This piece closes a servo's gearbox from above and carries the servo in its tray. Datum: case floor, middle; x lengthwise.

- Case below: 65.8 x 30, top 35.3; an 0.8 seal cord lies round it on a ledge at 34.8.
- Deck: 62.4 x 26.6, floor 37.3, corners 39.5, dowel holes 2.5 x 2.5 deep at (-10.6, ±11.1).
- Screws from below: 2.2, at (±29, ±11.1), tips at 48.3.
- Output, x -18.8: bearing 14 x 3.5 from 52.3; above it an O-ring 8 x 1 on a 7.995 journal, which tapers from 56.76 up to 7.6 at 57.3; 7.6 spline from 57.8, where the arm sweeps.
- Shafts, x -1.8 and 13.2: bushes 6 x 2.4 from 52, shaft ends 54.7.
- Gears: up to 25.2 across; tops 48.2 on the output, 51.8 at x -1.8.
- Stop pin: 2 mm, radius 9, top 51.95, stopped 95° each way from -x.
- Tray: face 40.5, cushions for 5.4 holes on 75.2 x 17.6, entering endwise.

Loads: 330 N at the bearing, 3.92 N m at the stops. Wet use. 10,000 a year.

One piece must seat a bearing, align two shafts, stop a pin and hold the tray screws. I mould it in PA6-GF30, which forms all of that in one shot at 10,000 a year.

The roof is about 1.8 mm thick and the skirt 1.6 mm, with 0.6° draft. The skirt ends at 35.4, so the cord has 0.6 mm and is squeezed by 25%, while four posts standing on the deck take the screw force. Two hanging dowels with six crush ribs each take up moulding scatter in the deck's holes.

The bearing seat is 13.94 mm, a 0.06 mm press. Above it a 9.65 mm gland squeezes the O-ring by 17%. A spine ties the bearing boss to both bush bosses. The stop ribs are 2.8 mm thick and braced behind the pin, as stall puts up to 436 N there.

The tabs are 4.1 mm thick, each with a central rib, and their holes open endwise through 2.8 mm slots for the cushions.

The model, in build123d:

```python
"""Top cover."""

import math
from collections import namedtuple
from build123d import *

LENGTH, WIDTH, HEIGHT = 65.8, 30, 57.4
CORNER_R = 0.6
CASE_TOP = 35.3
DRAFT = 0.6  # on the moulded walls
LEAD_IN, JOINT_GAP = 0.3, 0.1
TAB_Z, TAB_T, TAB_SPAN, TAB_R = 40.5, 4.1, 82, 0.8
MOUNT_X, MOUNT_Y, MOUNT_D, MOUNT_SLOT, THROAT_R = 75.2, 17.6, 5.4, 2.8, 0.4
RIB_W, RIB_H = 1.7, 2.8
GABLE_FRONT, GABLE_PEAK, GABLE_REAR, GABLE_X = 52.2, 57.3, 50.1, -9.8
CROWN_W, CROWN_FRONT, CROWN_BROW, CROWN_R, BROW_R = 27.2, -32.1, 54.3, 1.8, 0.5
ROOF_FRONT, ROOF_REAR, ROOF_SLOPE = -27.3, 21.2, 35
COLLAR_D, COLLAR_H, COLLAR_BORE = 13.4, 0.4, 7.9
COVER_WALL, SKIRT_WALL = 1.8, 1.6
SEAT_BOSS_D, BUSH_BOSS_D, SPINE_W, SPINE_H = 17.4, 9, 1.2, 2
DOWEL_X, DOWEL_PITCH, DOWEL_D, DOWEL_L, DOWEL_PRESS = -10.6, 22.2, 2.5, 2.5, 0.02  # moulded on the cover, tight in the deck
CRUSH_RIBS, CRUSH_D, CRUSH = 6, 0.6, 0.05  # on each dowel, they take up the mouldings' scatter
GROOVE_H = 0.6
SCREW_INSET = 3.9
POST_R = 2.3
SCREW_CLEAR = 2.4
SCREW_PILOT = 1.9
PILOT_DEPTHS = (13.5, 10)
SCREW_X, SCREW_Y = LENGTH - 2 * SCREW_INSET, WIDTH - 2 * SCREW_INSET
Gear = namedtuple("Gear", "module teeth shift face backlash sink pressure", defaults=[0, 20])
MOTOR_PINION, WHEEL_A = Gear(0.3, 17, 0.5, 3, 0.03, sink=0.03), Gear(0.3, 83, -0.5, 1.5, 0.05, sink=0.03)
PINION_A = Gear(0.4, 15, 0.3, 2.7, 0.025)
WHEEL_C = Gear(0.4, 60, -0.3, 3, 0.035)
PINION_C, OUTPUT_WHEEL = Gear(0.5, 21, 0.3, 6.3, 0.015), Gear(0.5, 47, -0.3, 6.5, 0.015)
TIP_ROOM = 0.25
END_FLOAT, END_ROOM = 0.2, 0.35  # along each of the three axes, and beyond each shaft's end
SHAFT_BORE = 3
THRUST_H = 0.1
BUSH_D, BUSH_H, BUSH_FLOOR = 6, 2.4, 0.9
OUTPUT_X = -18.8
OUTPUT_Z = 41.7
SPLINE_D = 7.6
BEARING_D = 14
BEARING_W = 3.5
JOURNAL_D = 7.995
SEAT_PRESS = 0.06  # the bearing in its moulded seat
RELIEF_D = 12.4
RELIEF_H = 0.2
UPPER_BEARING_Z = 52.3
GLAND_D = 9.65
GLAND_H = 1.2
SEAL_LEAD = 20
TRAVEL = 95
STOP_R = 9
STOP_PIN_D = 2
COVER_RIB_T = 2.8
STOP_BRACE_L = 5.4
STOP_GAP = 0.3
DECK_T = 2.5
DECK_RIM_H = 2.2


def centres(pinion, wheel):
    return pinion.module * (pinion.teeth + wheel.teeth) / 2


def tip_d(gear):
    return gear.module * (gear.teeth + 2 + 2 * gear.shift)


CENTRE_X = OUTPUT_X + centres(PINION_C, OUTPUT_WHEEL)
MOTOR_X = CENTRE_X + centres(MOTOR_PINION, WHEEL_A)
SKIRT_Z = CASE_TOP + JOINT_GAP  # the skirt stays off the middle case, so that the screws clamp the deck
DECK_Z = SKIRT_Z - GROOVE_H
DECK_FLOOR = DECK_Z + DECK_T
DECK_TOP = DECK_FLOOR + DECK_RIM_H
DECK_BUSH_Z = DECK_Z + BUSH_FLOOR
WHEEL_A_Z = DECK_BUSH_Z + BUSH_H + END_FLOAT / 4 + THRUST_H
PINION_A_TOP = WHEEL_A_Z + WHEEL_A.face + PINION_A.face
PINION_C_Z = PINION_A_TOP + END_FLOAT / 4
TRAIN_TOP = PINION_C_Z + PINION_C.face + WHEEL_C.face + THRUST_H
COVER_BUSH_Z = TRAIN_TOP + END_FLOAT / 2
SHAFT_TOP = COVER_BUSH_Z + BUSH_H + LEAD_IN
OUTPUT_WHEEL_TOP = OUTPUT_Z + OUTPUT_WHEEL.face
GLAND_Z = UPPER_BEARING_Z + BEARING_W
SEAL_LEAD_L = (JOURNAL_D - SPLINE_D) / 2 / math.tan(math.radians(SEAL_LEAD))
SLOPE = math.tan(math.radians(DRAFT))
UP = (Align.CENTER, Align.CENTER, Align.MIN)
DOWN = (Align.CENTER, Align.CENTER, Align.MAX)


def level(z):
    return Plane.XY.offset(z)


def inset_outline(inset):
    """The case's outline drawn in by inset, its corners round about the case screws."""
    with BuildSketch(mode=Mode.PRIVATE) as outline:
        RectangleRounded(LENGTH - 2 * inset, WIDTH - 2 * inset, SCREW_INSET - inset)
    return outline.sketch


def corner_posts():
    """A block in each corner, rounded about its case screw."""
    with BuildSketch(mode=Mode.PRIVATE) as posts:
        with GridLocations(SCREW_X + 2 * POST_R, SCREW_Y + 2 * POST_R, 2, 2):
            RectangleRounded(4 * POST_R, 4 * POST_R, POST_R)
    return posts.sketch


def stop_ribs(inner, outer, thickness):
    """The two ribs that the stop pin meets at the ends of its travel, each braced behind the pin."""
    with BuildSketch(mode=Mode.PRIVATE) as ribs:
        for side in (1, -1):
            with Locations(Location((OUTPUT_X, 0), 180 - side * TRAVEL)):
                with Locations(((inner + outer) / 2, -side * (STOP_PIN_D + thickness) / 2)):
                    Rectangle(outer - inner, thickness)
                with Locations((STOP_R, -side * (STOP_PIN_D + STOP_BRACE_L) / 2)):
                    Rectangle(thickness, STOP_BRACE_L)
    return ribs.sketch


def gable_profile(drop=0):
    with BuildSketch(Plane.XZ, mode=Mode.PRIVATE) as gable:
        Polygon((-LENGTH / 2, SKIRT_Z - 1), (LENGTH / 2, SKIRT_Z - 1), (LENGTH / 2, GABLE_REAR - drop),
                (GABLE_X, GABLE_PEAK - drop), (-LENGTH / 2, GABLE_FRONT - drop), align=None)
    return gable.sketch


def crown(wall=0):
    """The raised roof inside the gables; with a wall, the room under it."""
    foot = GABLE_REAR - 2
    with BuildPart(mode=Mode.PRIVATE) as roof:
        with BuildSketch(Plane.XZ):
            Polygon((CROWN_FRONT - 0.1, TAB_Z), (LENGTH, TAB_Z), (LENGTH, foot),
                    (ROOF_REAR + (HEIGHT - foot) / math.tan(math.radians(ROOF_SLOPE)), foot),
                    (ROOF_REAR, HEIGHT), (ROOF_FRONT, HEIGHT), (CROWN_FRONT, CROWN_BROW), align=None)
            if wall:
                offset(amount=-wall, kind=Kind.INTERSECTION)
        extrude(amount=WIDTH, both=True)
        with BuildSketch(level(foot + 0.5 - 2 * wall)):
            Rectangle(2 * LENGTH, CROWN_W - 2 * wall + 0.1)
        extrude(amount=HEIGHT - TAB_Z, taper=DRAFT, mode=Mode.INTERSECT)
        if not wall:
            slope = roof.faces().filter_by(lambda f: f.normal_at().X > 0.3 and f.normal_at().Z > 0.3)[0]
            fillet(slope.edges().filter_by(lambda e: abs(e.center().Y) > 1), CROWN_R)
            brow = roof.faces().filter_by(lambda f: f.normal_at().X < -0.9)[0]
            fillet(brow.edges().filter_by(lambda e: abs(e.center().Y) > 1), BROW_R)
        split(bisect_by=Plane.YZ.offset(LENGTH / 2 - 0.5 - wall), keep=Keep.BOTTOM)
    return roof.part


def top_cover_skin():
    with BuildPart(mode=Mode.PRIVATE) as skin:
        with BuildSketch(level(TAB_Z), mode=Mode.PRIVATE) as plan:
            RectangleRounded(LENGTH, WIDTH, CORNER_R)
        extrude(plan.sketch, HEIGHT - TAB_Z, taper=DRAFT)
        extrude(gable_profile(), WIDTH, both=True, mode=Mode.INTERSECT)
        extrude(plan.sketch, SKIRT_Z - TAB_Z, taper=DRAFT)
        add(crown())
        # mounting tabs with their slotted holes
        with BuildPart() as tabs:
            with BuildSketch(level(TAB_Z)) as plate:
                Rectangle(TAB_SPAN, WIDTH)
                with GridLocations(MOUNT_X, MOUNT_Y, 2, 2):
                    Circle(MOUNT_D / 2, mode=Mode.SUBTRACT)
                with GridLocations(TAB_SPAN, MOUNT_Y, 2, 2):
                    Rectangle(TAB_SPAN - MOUNT_X, MOUNT_SLOT, mode=Mode.SUBTRACT)
                fillet(plate.vertices().filter_by(lambda v: MOUNT_X / 2 < abs(v.X) < (MOUNT_X + MOUNT_D) / 2 - 0.01), THROAT_R)
                fillet(plate.vertices().filter_by(lambda v: abs(v.X) > TAB_SPAN / 2 - 0.01), TAB_R)
            extrude(amount=TAB_T)
            draft(tabs.faces().filter_by(lambda f: abs(f.normal_at().Z) < 0.1), level(TAB_Z), DRAFT)
        with BuildSketch(Plane.XZ):
            tab_top, run = TAB_Z + TAB_T, (TAB_SPAN - LENGTH) / 2 - 0.1
            Polygon((LENGTH / 2 - 1, tab_top), (LENGTH / 2 + run, tab_top), (LENGTH / 2 - 1, tab_top + RIB_H * (run + 1) / run), align=None)
            mirror(about=Plane.YZ)
        extrude(amount=RIB_W / 2, both=True)
        with Locations((OUTPUT_X, 0, HEIGHT)):
            Cylinder(COLLAR_D / 2, COLLAR_H, align=UP)
    return skin.part


def gear_room():
    """All that the core forms inside the top cover."""
    with BuildPart(mode=Mode.PRIVATE) as room:
        with BuildSketch(level(SKIRT_Z)):
            add(inset_outline(SKIRT_WALL))
        extrude(amount=HEIGHT - SKIRT_Z, taper=DRAFT)
        extrude(gable_profile(COVER_WALL + 0.1), WIDTH, both=True, mode=Mode.INTERSECT)
        add(crown(COVER_WALL))
        # screw posts, which stand on the deck and clamp it
        with BuildSketch(level(DECK_TOP)):
            add(corner_posts())
        extrude(amount=HEIGHT - DECK_TOP, taper=-DRAFT, mode=Mode.SUBTRACT)
        # a rib down each side wall carries a dowel
        with BuildSketch(level(DECK_FLOOR + JOINT_GAP)):
            with Locations((DOWEL_X, 0)), GridLocations(0, WIDTH, 1, 2):
                SlotCenterToCenter(WIDTH - DOWEL_PITCH, DOWEL_D + 2 * JOINT_GAP, rotation=90)
        extrude(amount=HEIGHT - DECK_FLOOR, taper=-DRAFT, mode=Mode.SUBTRACT)
        # stop ribs, bosses and the spine that ties them
        with BuildSketch(level(OUTPUT_WHEEL_TOP + END_FLOAT + STOP_GAP)):
            add(stop_ribs(BEARING_D / 2 + 0.2, WIDTH / 2, COVER_RIB_T))
        extrude(amount=HEIGHT - OUTPUT_WHEEL_TOP, taper=-DRAFT, mode=Mode.SUBTRACT)
        with BuildSketch(level(UPPER_BEARING_Z)):
            with Locations((CENTRE_X, 0)):
                Circle(tip_d(WHEEL_C) / 2 + TIP_ROOM)
        extrude(amount=OUTPUT_WHEEL_TOP - UPPER_BEARING_Z, taper=-DRAFT)
        with BuildSketch(level(UPPER_BEARING_Z)):
            with Locations((OUTPUT_X, 0)):
                Circle(SEAT_BOSS_D / 2)
        with BuildSketch(level(COVER_BUSH_Z + 0.1)):
            with Locations((CENTRE_X, 0), (MOTOR_X, 0)):
                Circle(BUSH_BOSS_D / 2)
        extrude(amount=HEIGHT - COVER_BUSH_Z, taper=-DRAFT, mode=Mode.SUBTRACT)
        with Locations(((OUTPUT_X + MOTOR_X) / 2, 0, HEIGHT)):
            Box(MOTOR_X - OUTPUT_X, SPINE_W, COVER_WALL + SPINE_H, align=DOWN, mode=Mode.SUBTRACT)
        # bearing seat, O-ring gland, bush pockets and screw pilots
        with Locations((OUTPUT_X, 0, UPPER_BEARING_Z)):
            Cylinder((BEARING_D - SEAT_PRESS) / 2, BEARING_W, align=UP)
            Cone(BEARING_D / 2 + LEAD_IN, BEARING_D / 2 - LEAD_IN, 2 * LEAD_IN, align=UP)
            Cylinder(RELIEF_D / 2, BEARING_W + RELIEF_H / 2, align=UP)
            Cylinder(GLAND_D / 2, BEARING_W + GLAND_H, align=UP)
            Cylinder(COLLAR_BORE / 2, HEIGHT + COLLAR_H - UPPER_BEARING_Z, align=UP)
        with Locations((OUTPUT_X, 0, GLAND_Z + GLAND_H)):
            Cone((COLLAR_BORE + JOURNAL_D - SPLINE_D) / 2, COLLAR_BORE / 2, SEAL_LEAD_L, align=UP)  # clears the journal's lead-in
        with Locations((CENTRE_X, 0, COVER_BUSH_Z + 0.1), (MOTOR_X, 0, COVER_BUSH_Z + 0.1)):
            Cone(BUSH_D / 2 + LEAD_IN, BUSH_D / 2, LEAD_IN, align=UP)
            Cylinder(BUSH_D / 2, BUSH_H - 0.1, align=UP)
            Cylinder(SHAFT_BORE / 2 + LEAD_IN, SHAFT_TOP + END_ROOM - COVER_BUSH_Z - 0.1, align=UP)
        for end, depth in zip((-1, 1), PILOT_DEPTHS):
            with Locations((end * SCREW_X / 2, 0, DECK_TOP)), GridLocations(0, SCREW_Y, 1, 2):
                Cone(SCREW_CLEAR / 2, SCREW_PILOT / 2, 1, align=UP)
                Cone(SCREW_PILOT / 2 + 0.04, SCREW_PILOT / 2 + 0.04 - depth * SLOPE, depth, align=UP)
    return room.part


def dowel():
    """It hangs from its origin, and its ribs run out in a lead-in."""
    with BuildPart(mode=Mode.PRIVATE) as pin:
        with BuildSketch():
            Circle((DOWEL_D + DOWEL_PRESS) / 2)
            with PolarLocations((DOWEL_D - CRUSH_D) / 2 + CRUSH, CRUSH_RIBS):
                Circle(CRUSH_D / 2)
        extrude(amount=-DOWEL_L)
        with Locations((0, 0, -DOWEL_L)):
            Cone(DOWEL_D / 2 - LEAD_IN, DOWEL_D / 2 - LEAD_IN + DOWEL_L, DOWEL_L, align=UP, mode=Mode.INTERSECT)
    return pin.part


with BuildPart() as cover:
    add(top_cover_skin())
    add(gear_room(), mode=Mode.SUBTRACT)
    with Locations((DOWEL_X, 0, DECK_FLOOR + JOINT_GAP)), GridLocations(0, DOWEL_PITCH, 1, 2):
        add(dowel())

result = cover.part
```
